The foot carries a robot arm and houses its waist drive. Datum: the waist axis and the underside.

- Below: a seat with four M12 screws on 184 x 112 and two 10 mm dowels at ±106.
- Above: the drive's flange, 176 across, seats at 242, with eight M8 and one 6 mm dowel on a 158 circle. Its body, 140 across, hangs 154 below that.
- Under the drive, a 30 mm harness needs about 85 of height for a loop.
- On one side: a connector with a 113 x 43 flange, 55 up, and a control panel of 150 x 58, 174 up. Below the connector, an M6 earth screw, 16 up and 45 to the right as one faces it.
- A cover plate surrounds the foot from 134 to 140 up. Its hole is 272 across, with a notch 168 wide that reaches 134 from the axis on the connector's side.
- Peak moment 900 N m.
- Cleanroom; twelve a year.

The foot is a hollow drum with a thick ring at each end. From solid it would start as a 45 kg block, so I sand-cast it in A356, mill both ends and the connector's opening, and paint all but the milled faces and the earth screw's spot.

The 242 height leaves 88 under the drive for the harness loop.

- Outside, it tapers from 130 radius to 124.5, then steps in to 118. A flat boss, 132 from the axis, carries connector and panel and fits the notch. The connector's flange is sunk, so that it passes the cover plate.
- The wall is 13. Taken as a ring of 122 mean radius, it sees 900,000 / (π x 122² x 13) = 1.5 MPa; at the corners of the connector's opening, 83 wide with a radius of 6.5, that can rise 1 + 2 x √(41.5 / 6.5) = 6 times, to 9 MPa. Even as cast, A356 yields only at about 80.
- The lower ring is 26 thick, for M12 threads 20 deep.
- The upper ring is 24 thick, for M8 threads 18 deep.

Of the two 10 mm dowels, one gets a round hole and the other a slot, so their spacing needn't be exact. The drive's 6 mm dowel gets a slot too, as the bore already centres the drive.

CAD program (CadQuery, mm):

```python
"""Foot."""

import math
import cadquery as cq

PITCH = {4: 0.7, 6: 1, 8: 1.25, 12: 1.75}
TAP_DRILL = {4: 3.3, 6: 5, 8: 6.8, 12: 10.2}
PLAY = 0.04  # on the diameter of a bore, or the width of a dowel's slot
LEAD = 0.5  # lead-in chamfer
J1_SEAT = 242
# the drive of the waist (J1)
DRIVE_FLANGE, DRIVE_PCD, DRIVE_COUNT, DRIVE_M, DRIVE_BODY = 176, 158, 8, 8, 140
DRIVE_PIN = (6, 16)
SEAT_WALL = 24
SPARE = 8  # a casting's skin runs this far past each machined end
FOOT_R, FOOT_STEP_R, FOOT_STEP_Z, COLUMN_R, FOOT_WALL, FOOT_FLOOR = 130, 124.5, 207, 118, 13, 26
FOOT_BOSS_W, FOOT_BOSS_Y, FOOT_BOSS_LEAN, FOOT_BOLT_R, FOOT_DOWEL = 164, 132, 1.5, 106, 10
FOOT_BOLT_PITCH = (184, 112)
RELEASE_PANEL = (150, 58, 174)  # width, height, middle above the foot's underside
BASE_SOCKET = (82, 35, 20)
BASE_SOCKET_Z = 55
BASE_FLANGE = (113, 43, 3)
FOOT_EARTH = (45, 16)


def turn(*corners, z=0):
    """Revolves a half section of (radius, z), or (radius, z, c) for a corner chamfered by c, about the z axis."""
    points = []
    for k, corner in enumerate(corners):
        here = cq.Vector(*corner[:2])
        if len(corner) == 2:
            points.append(here)
        else:
            for j in (k - 1, k + 1):
                there = cq.Vector(*corners[j % len(corners)][:2])
                points.append(here + (there - here).normalized() * corner[2])
    return cq.Workplane("XZ", origin=(0, 0, z)).polyline(points).close().revolve()


def rounded(width, height, radius):
    return cq.Sketch().rect(width, height).vertices().fillet(radius).reset()


def tapped(spots, m, depth):
    """Blind threads, with the tap drill's hole beyond them."""
    return spots.cboreHole(TAP_DRILL[m], m, depth, depth + 2.5 * PITCH[m])


J1_DRIVE = cq.Workplane("XY", origin=(0, 0, J1_SEAT))
UNDERSIDE = cq.Workplane(cq.Plane((0, 0, 0), (1, 0, 0), (0, 0, -1)))
LEAN = math.radians(FOOT_BOSS_LEAN)
# the boss's face; its y is the height above the foot's underside
PANEL_PLANE = cq.Plane((0, FOOT_BOSS_Y, 0), (-1, 0, 0), (0, math.cos(LEAN), math.sin(LEAN)))
FOOT_PANEL = cq.Workplane(PANEL_PLANE)
BASE_FACE = cq.Workplane(
    cq.Plane(PANEL_PLANE.toWorldCoords((0, BASE_SOCKET_Z, -BASE_FLANGE[2])), PANEL_PLANE.xDir, PANEL_PLANE.zDir)
)
FOOT_DOWEL_DEPTH = 14
PANEL_SCREWS = [(x, RELEASE_PANEL[2] + RELEASE_PANEL[1] / 2 - 9) for x in (9 - RELEASE_PANEL[0] / 2, RELEASE_PANEL[0] / 2 - 9)]
PRINT = 45  # a core's print reaches this far out of the casting
DRAFT = math.tan(math.radians(1.5))


def foot_skin():
    column = turn(
        (0, -SPARE),
        (FOOT_R, -SPARE),
        (FOOT_STEP_R, FOOT_STEP_Z, 2.5),
        (COLUMN_R + 0.5, FOOT_STEP_Z + 5),
        (COLUMN_R - 0.5, J1_SEAT + SPARE),
        (0, J1_SEAT + SPARE),
    )
    sections = []
    for z in (-SPARE, FOOT_STEP_Z + 3):  # the boss of the brake release panel
        width, height = FOOT_BOSS_W - 2 * z * DRAFT, FOOT_BOSS_Y - z * DRAFT
        sections.append(rounded(width, height, 6).moved(cq.Location((0, height / 2, z))))
    boss = cq.Workplane("XY").placeSketch(*sections).loft()
    return column.union(boss)


def foot_core():
    top = J1_SEAT - SEAT_WALL
    core = turn(
        (0, -PRINT),
        (82, -PRINT),
        (84, FOOT_FLOOR),
        (FOOT_R - FOOT_WALL, FOOT_FLOOR, 8),
        (FOOT_STEP_R - FOOT_WALL, top - 22),
        (COLUMN_R - 2 * FOOT_WALL, top),
        (0, top),
    )
    pocket = (
        cq.Workplane("XY", origin=(0, 0, FOOT_FLOOR + 10))
        .box(132, FOOT_BOSS_Y - 18, top - 24 - FOOT_FLOOR - 10, centered=(True, False, False))
    )
    # the core where the reducer sits
    seat = turn(
        (0, -SEAT_WALL - 5),
        (DRIVE_BODY / 2 - 3, -SEAT_WALL - 5),
        (DRIVE_BODY / 2 - 3 - (SEAT_WALL + PRINT) * DRAFT, PRINT),
        (0, PRINT),
        z=J1_SEAT,
    )
    return core.union(pocket).union(seat)


def machine_seat(foot):
    bore_r = (DRIVE_BODY + PLAY) / 2
    foot = foot.cut(
        turn(
            (0, -SEAT_WALL - 5),
            (bore_r, -SEAT_WALL - 5),
            (bore_r, -LEAD),
            (bore_r + LEAD, 0),
            (DRIVE_FLANGE / 2 + 33, 0),
            (DRIVE_FLANGE / 2 + 33, SPARE + 1),
            (0, SPARE + 1),
            z=J1_SEAT,
        )
    )
    bolts = foot.copyWorkplane(J1_DRIVE).polarArray(DRIVE_PCD / 2, 180 / DRIVE_COUNT, 360, DRIVE_COUNT)
    foot = tapped(bolts, DRIVE_M, 2 * DRIVE_M + 2)
    return (
        foot.copyWorkplane(J1_DRIVE)
        .pushPoints([(DRIVE_PCD / 2, 0)])
        .slot2D(DRIVE_PIN[0] + 2, DRIVE_PIN[0] + PLAY)
        .cutBlind(-(DRIVE_PIN[1] / 2 + 1))
    )


def make_foot():
    foot = foot_skin().cut(foot_core())
    foot = foot.cut(cq.Workplane("XY", origin=(0, 0, -50)).box(400, 400, 50, centered=(True, True, False)))
    foot = machine_seat(foot)

    foot = tapped(foot.copyWorkplane(UNDERSIDE).rarray(*FOOT_BOLT_PITCH, 2, 2), 12, 20)
    # blind dowel hole, with the drill's point
    dowel_d = FOOT_DOWEL + PLAY
    dowel = (
        cq.Workplane("XZ", origin=(FOOT_BOLT_R, 0, 0))
        .polyline([(0, 0), (dowel_d / 2, 0), (dowel_d / 2, FOOT_DOWEL_DEPTH), (0, FOOT_DOWEL_DEPTH + 0.3 * dowel_d)])
        .close()
        .revolve()
    )
    foot = foot.cut(dowel)
    foot = (
        foot.copyWorkplane(UNDERSIDE)
        .pushPoints([(-FOOT_BOLT_R, 0)])
        .slot2D(FOOT_DOWEL + 4, dowel_d)
        .cutBlind(-FOOT_DOWEL_DEPTH)
    )

    foot = tapped(foot.copyWorkplane(FOOT_PANEL).pushPoints(PANEL_SCREWS), 4, 8)
    foot = foot.copyWorkplane(FOOT_PANEL).pushPoints([(0, RELEASE_PANEL[2])]).hole(14, 20)

    socket = BASE_FACE.placeSketch(rounded(BASE_SOCKET[0] + 1, BASE_SOCKET[1] + 1, 6.5)).extrude(-20)
    # the connector lies flush, and passes the cover plate
    recess = BASE_FACE.placeSketch(rounded(BASE_FLANGE[0] + 1, BASE_FLANGE[1] + 1, 4.5)).extrude(
        BASE_FLANGE[2] + 1, combine=False
    )
    foot = foot.cut(socket).cut(recess)
    foot = tapped(foot.copyWorkplane(BASE_FACE).rarray(BASE_FLANGE[0] - 12, BASE_FLANGE[1] - 12, 2, 2), 4, 8)
    return tapped(foot.copyWorkplane(FOOT_PANEL).pushPoints([FOOT_EARTH]), 6, 12)


result = make_foot()
```
